Two frame plates of a six-armed drone lie 52 mm apart, and between each pair of arms something must stop them sliding over each other when an arm lifts 143 N some 600 mm further out. Both plates have slots of 2.3 x 20.4 mm, centred 40 mm to each side of the gap's middle; the upper plate is 1.9 mm thick and the lower 2.28 mm. Neighbouring arm blocks leave 150 mm of length. Cables and four flat power bars must pass through, the bars up to 39 mm from the middle and near half height. Yearly need: 360.

The job is shear between two plates, which suits a flat upright web. It is laser-cut from 1.9 mm 7075 and needs no bending.

The body is 144 x 52 mm, so it fills the gap between the plates and leaves 3 mm at each end. Four tabs, 20 mm long, enter the slots with 0.4 mm of play. They stand out 1.9 mm, flush with the upper plate and just short of the lower plate's outer face, so nothing on the outside is in the way. Once the plates are screwed together the web is trapped and needs no fasteners.

Two round-ended windows, 56 x 28 mm, let cables and bars through. They leave 12 mm strips above and below and a 12 mm post between them, so the web still works as a small frame.

The model, in CadQuery:

```python
"""Side web."""

import cadquery as cq


def grid(xs, ys, z=0.0):
    return [(x, y, z) for x in xs for y in ys]


def both(value):
    return (-value, value)


PLATE_T = 1.9
FRAME_GAP = 52
WEB_L = 144
WEB_TAB = 20
WEB_TAB_AT = 40

result = (
    cq.Workplane("XY")
    .rect(WEB_L, FRAME_GAP)
    .extrude(PLATE_T)
    .pushPoints(grid(both(WEB_TAB_AT), (0,)))
    .rect(WEB_TAB, FRAME_GAP + 2 * PLATE_T)
    .extrude(PLATE_T)
    .pushPoints(grid(both(34), (0,)))
    .slot2D(56, 28)
    .cutBlind(PLATE_T)
)
```
